The front of a delivery robot's base needs a gloss black face that hides a depth camera and carries two light bars, at the height where shoes and chair legs hit it. Sizes are in mm from the floor midway between the drive wheels. The camera, 90 x 25, has its face 230 ahead and 134 up and looks 22 degrees upward through a 72 x 28 x 1.5 clear pane; its light sensor, 40 to the left and 4 above the middle of the camera's face, needs a 7 mm pane. The light bars, 68 x 8 and 6 deep, sit 122 to each side, 240 ahead and 106 up, turned outward by 7 degrees. A steel bracket offers screw holes 92 to each side, 218 ahead and 130 up. The skirt's upper edge overlaps it from below, at 77 in front and rising to 141 at the sides; a 62 mm scanner rises through its top, 168 ahead, where the rear cover begins. Yearly need: 1,500.

Kicks and gloss together point to polycarbonate, moulded 2.5 mm thick and drawn forward. The pane stays separate, because the face itself is opaque.

The camera looks upward, so I sink a flat facet into the front, leaning back 22 degrees to lie square to its view. One pane covers both lenses and light sensor. It drops into a rebate 2.5 mm deep and ends 1 mm below the surface, safe from scuffs. It is 92 mm wide, over an opening of 87. A 72 mm pane leaves an opening of 67, which ends 6 mm short of the sensor's middle, and a 7 mm pane centred on the sensor would break 2 mm into the larger one's rebate. So I ask the panes' designer to widen the larger pane from 72 to 92 mm, still 28 high and 1.5 thick, and to drop the small one. Each light bar has its own pocket with a 6 mm hole behind for the lead.

Two 7 mm bosses meet the steel bracket, so no screw shows. Their pilots are 3.1 mm for a 3.5 mm screw, since polycarbonate cracks when a thread stretches it. The lower edge runs 5 mm down behind the skirt and follows its curve, which hides the joint. Half of a 66 mm hole in the top clears the scanner by 2 mm. A bevelled step under the facet and a raised pad in the left shoulder complete the face.

The model, in CadQuery:

```python
"""Fascia."""

import math
import cadquery as cq

BODY = (215, 255, 82, 2200, 1100, 92)
THIN = 2.5
GAP = 0.4  # seam between two mouldings
DRAFT = 1
BOSS_D = 7  # for 3.5 mm thread-forming screws
PC_PILOT_D = 3.1  # for the same screws in polycarbonate
SKIRT_DIP = 77
SKIRT_TOP = 141
SKIRT_RAMP = ((-222, 36), (-182, 45))  # y and radius of the two bends of its top edge
BASE_TOP = 160
SHOULDER = [(8.2, 70), (9.4, SKIRT_TOP), (26, BASE_TOP)]  # inset from the plan, z
FASCIA_Y = -168
FACET_AT, FACET_LEAN = (0, -236, 136), 22
FACET_LOW, FACET_HIGH = (54, 113), (82, 166)  # half width, z
SILL_HALF, SILL_Z, SILL_DEPTH = 66, (103, 111, 114), 1.8  # the bevelled step under the facet: foot and top of the bevel, top of the step
CAMERA_WINDOW = (92, 28, 6)  # one pane over the camera's lenses and its light sensor
POD_AT, POD_WIDTH, POD_LEAN = (119, -238, SKIRT_TOP), 38, 15  # the raised pad in the left shoulder: foot of its face
FASCIA_SCREWS = [(s * 92, -218, 130) for s in (1, -1)]
LAMP_AT, LAMP_TURN, LAMP = (122, -240, 106), 7, (68, 8, 6)  # front light bars: middle of the face; length, height, depth
LIDAR_D = 62


def sin(a):
    return math.sin(math.radians(a))


def cos(a):
    return math.cos(math.radians(a))


def tan(a):
    return math.tan(math.radians(a))


def facing(at, turn, lean):
    """A plane that looks forward, turned about the vertical and leaning back."""
    return cq.Plane(at, (cos(turn), sin(turn), 0), (sin(turn) * cos(lean), -cos(turn) * cos(lean), sin(lean)))


def shifted(plane, distance):
    return cq.Plane(plane.origin + plane.zDir * distance, plane.xDir, plane.zDir)


UP = cq.Vector(0, 0, 1)
FORE = cq.Vector(0, -1, 0)
FACET_PLACE = facing(FACET_AT, 0, FACET_LEAN)
LAMP_PLACES = [shifted(facing((s * LAMP_AT[0], *LAMP_AT[1:]), s * LAMP_TURN, 0), -LAMP[2]) for s in (1, -1)]
POD_PLACE = facing(POD_AT, LAMP_TURN, POD_LEAN)


def plan_arcs(plan):
    """The eight tangent arcs of a rounded rectangle with crowned sides: centre, radius, first angle, sweep."""
    a, b, front, side, end, rear = plan
    s, e = cq.Vector(a - side, 0), cq.Vector(0, b - end)
    d = (e - s).Length
    u = (e - s).normalized()

    def corner(r):
        along = ((side - r) ** 2 - (end - r) ** 2 + d * d) / (2 * d)
        c = s + u * along + cq.Vector(-u.y, u.x) * math.sqrt((side - r) ** 2 - along ** 2)
        return c, *(math.degrees(math.atan2(w.y, w.x)) for w in (c - s, c - e))

    def half(r, other):
        (c, p, q), before = corner(r), corner(other)[1]
        return [(s, side, -before, before + p), (c, r, p, q - p), (e, end, q, 180 - 2 * q), (cq.Vector(-c.x, c.y), r, 180 - q, q - p)]

    return half(rear, front) + [(centre * -1, radius, first + 180, sweep) for centre, radius, first, sweep in half(front, rear)]


def crowned(plan, inset=0.0, z=0.0):
    edges = []
    for centre, radius, first, sweep in plan_arcs(plan):
        angles = (first, first + sweep / 2, first + sweep)
        edges.append(cq.Edge.makeThreePointArc(*(centre + cq.Vector(cos(a), sin(a)) * (radius - inset) + UP * z for a in angles)))
    return cq.Wire.assembleEdges(edges)


def tiers(plan, rows):
    """A body on a crowned plan, through rising rows (inset, z) or (inset, z, radius of that edge)."""
    side = [(-row[0], *row[1:]) for row in rows]
    ends = path_edges([(side[0][0] - 12, side[0][1]), *side, (side[-1][0] - 12, side[-1][1])], cq.Plane.XY(), close=False)
    faces = [cq.Face.makeFromWires(crowned(plan, -p.x, p.y)) for p in (ends[0].endPoint(), ends[-1].startPoint())]
    for centre, radius, first, sweep in plan_arcs(plan):
        way = cq.Vector(cos(first), sin(first))
        plane = cq.Plane(centre + way * radius, way, way.cross(UP))
        section = path([(-radius, side[0][1]), *side, (-radius, side[-1][1])], plane)  # closed along the arc's axis
        wedge = cq.Solid.revolve(section, [], sweep, centre, centre + UP)
        faces += [face for face in wedge.Faces() if face.geomType() != "PLANE"]
    return cq.Workplane(obj=cq.Solid.makeSolid(cq.Shell.makeShell(faces)).fix())


def path_edges(points, plane, close=True):
    """Lines through points (u, v); a third number rounds that corner."""
    corners, nodes, edges = [cq.Vector(p[0], p[1]) for p in points], [], []
    for k, p in enumerate(corners):
        r = points[k][2] if len(points[k]) > 2 else 0
        if r:
            u, v = (corners[k - 1] - p).normalized(), (corners[(k + 1) % len(corners)] - p).normalized()
            half = u.getAngle(v) / 2
            nodes.append((p + u * (r / math.tan(half)), p + (u + v).normalized() * (r / math.sin(half) - r), p + v * (r / math.tan(half))))
        else:
            nodes.append((p,))
    for k, node in enumerate(nodes):
        if len(node) == 3:
            edges.append(cq.Edge.makeThreePointArc(*map(plane.toWorldCoords, node)))
        after = nodes[(k + 1) % len(nodes)][0]
        if (close or k < len(nodes) - 1) and (after - node[-1]).Length > 1e-6:
            edges.append(cq.Edge.makeLine(plane.toWorldCoords(node[-1]), plane.toWorldCoords(after)))
    return edges


def path(points, plane):
    return cq.Wire.assembleEdges(path_edges(points, plane))


def beside(points, by, close=True):
    """The same corners, moved square to the left of the line."""
    moved = []
    for k, p in enumerate(points):
        ways = [(cq.Vector(*b[:2]) - cq.Vector(*a[:2])).normalized() for a, b, there in ((points[k - 1], p, close or k), (p, points[(k + 1) % len(points)], close or k < len(points) - 1)) if there]
        a, b = (cq.Vector(-w.y, w.x) for w in (ways[0], ways[-1]))
        q = cq.Vector(*p[:2]) + (a + b) * (by / (1 + a.dot(b)))
        moved.append((q.x, q.y, p[2] - math.copysign(1, ways[0].cross(ways[-1]).z) * by) if len(p) > 2 else (q.x, q.y))
    return moved


def both(half):
    return half + [(-p[0], *p[1:]) for p in reversed(half)]


def oblong(width, height, radius, u=0.0, v=0.0):
    return [(u + s * width / 2, v + k * height / 2, radius) for s, k in ((1, -1), (1, 1), (-1, 1), (-1, -1))]


def at_y(y):
    return cq.Plane.XZ(origin=(0, y, 0))


def across(points, x0, x1):
    outline = path(points, cq.Plane.YZ(origin=(x0, 0, 0)))
    return cq.Workplane(obj=cq.Solid.extrudeLinear(outline, [], cq.Vector(x1 - x0, 0, 0)))


def drafted(points, plane, depth, angle=DRAFT):
    """A prism on an anticlockwise outline that narrows by the angle away from its plane."""
    far = path(beside(points, abs(depth) * tan(angle)), shifted(plane, depth))
    return cq.Workplane(obj=cq.Solid.makeLoft([path(points, plane), far], True))


def slab(plane, width, height, z0, z1):
    return cq.Workplane(shifted(plane, z0)).rect(width, height).extrude(z1 - z0)


def peg(at, way, length, d, draft=0.0):
    """A round bar from a point; with draft it widens along the way."""
    at = cq.Vector(at)
    if draft:
        return cq.Workplane(obj=cq.Solid.makeCone(d / 2, d / 2 + length * tan(draft), length, at, way))
    return cq.Workplane(obj=cq.Solid.makeCylinder(d / 2, length, at, way))


def bosses(points, way, length, d=BOSS_D):
    return [peg(p, way, length, d, DRAFT / 2) for p in points]


def pilots(points, way, depth, d):
    return [peg(cq.Vector(p) - way, way, depth + 1, d, -DRAFT / 2) for p in points]


def under_skirt_edge(drop=0.0):
    (y0, r0), (y1, r1) = SKIRT_RAMP
    edge = beside([(-300, SKIRT_DIP), (y0, SKIRT_DIP, r0), (y1, SKIRT_TOP, r1), (300, SKIRT_TOP)], -drop, close=False)
    return across([(-300, -60), *edge, (300, -60)], -300, 300)


def shoulder_body(inset=0.0):
    (a, z0), (b, z1), (c, z2) = SHOULDER
    return tiers(BODY, [(a + inset, z0 - inset), (b + inset, z1 - 0.37 * inset, 8 - inset), (c + 0.45 * inset, z2 - inset, 6 - inset)])


def facet_cut(grow=0.0):
    """The scoop in which the depth camera looks upward."""
    outline = beside([(x, z, 8) for x, z in both([FACET_LOW, FACET_HIGH])], -grow)
    return drafted(outline, at_y(-222), 40, -12).intersect(slab(FACET_PLACE, 400, 200, -grow, 100))


def sill_cut(grow=0.0):
    (low, knee, top), face = SILL_Z, SHOULDER[0][0] + 0.6 + grow
    outline = oblong(2 * (SILL_HALF + grow), top - low + 10 + 2 * grow, 1 + grow, 0, (top + low - 10) / 2)
    step = tiers(BODY, [(face - SILL_DEPTH * 2, 3 * low - 2 * knee), (face + SILL_DEPTH, knee), (face + SILL_DEPTH, top + 10)])
    return drafted(outline, at_y(-236), 16, -DRAFT).cut(step)


def pod_body(inset=0.0):
    x, y, z = POD_AT
    outline = both([(POD_WIDTH / 2 - inset, z - 1.5), (POD_WIDTH / 2 - inset, BASE_TOP - 2 - inset, 5 - inset)])
    pad = drafted([(x + u, *rest) for u, *rest in outline], at_y(y - 4), -36, -3)
    return pad.intersect(slab(POD_PLACE, 100, 100, -60, -inset))


def fascia_body(inset=0.0):
    roof = across([(-300, 0), (0, 0), (0, BASE_TOP - inset + (2 - FASCIA_Y) * tan(DRAFT) - 0.2), (-300, BASE_TOP - inset - (298 + FASCIA_Y) * tan(DRAFT) - 0.2)], -300, 300)
    return (
        shoulder_body(inset)
        .union(pod_body(inset))
        .intersect(roof)
        .cut(facet_cut(inset))
        .cut(sill_cut(inset))
    )


def lamp_pocket(side, grow=0.0):
    x, y, z = LAMP_AT
    outline = oblong(LAMP[0] + 1 + 2 * grow, LAMP[1] + GAP + 2 * grow, 3 + grow, side * (x - 0.4), z)
    return drafted(outline, at_y(y + 14), 40, -DRAFT).intersect(slab(LAMP_PLACES[side < 0], 200, 100, -grow, 60))


def lidar_hole(grow=0.0, height=20):
    return peg((0, FASCIA_Y, BASE_TOP - 10), UP, height, LIDAR_D + 4 + 2 * grow)


def camera_opening(grow=0.0):
    return drafted(oblong(CAMERA_WINDOW[0] - 5 + 2 * grow, CAMERA_WINDOW[1] - 7 + 2 * grow, 3 + grow, 0, FACET_AT[2] - 1), at_y(-220), 30, -DRAFT)


def camera_rebate(grow=0.0):
    outline = oblong(CAMERA_WINDOW[0] + 0.6 + 2 * grow, CAMERA_WINDOW[1] + 0.6 + 2 * grow, CAMERA_WINDOW[2] + grow)
    return drafted(outline, shifted(FACET_PLACE, -2.5 - grow), 6, -FACET_LEAN - 8)


fascia = fascia_body().cut(fascia_body(THIN))

middle = fascia_body(THIN / 2)
for b in (*bosses(FASCIA_SCREWS, FORE, 30), lamp_pocket(1, 1.8), lamp_pocket(-1, 1.8), camera_rebate(1.8)):
    fascia = fascia.union(b.intersect(middle))

lamp_leads = [peg(place.toWorldCoords((0, 0, -5)), FORE, 8, 6) for place in LAMP_PLACES]
for tool in (
    lamp_pocket(1),
    lamp_pocket(-1),
    camera_rebate(),
    camera_opening(),
    lidar_hole(),
    *lamp_leads,
    *pilots(FASCIA_SCREWS, FORE, 20, PC_PILOT_D),
    under_skirt_edge(5),
):
    fascia = fascia.cut(tool)

behind = cq.Workplane("XY", origin=(0, FASCIA_Y - GAP, 0)).box(600, 500, 240, centered=(True, False, False))
result = fascia.cut(behind)
```
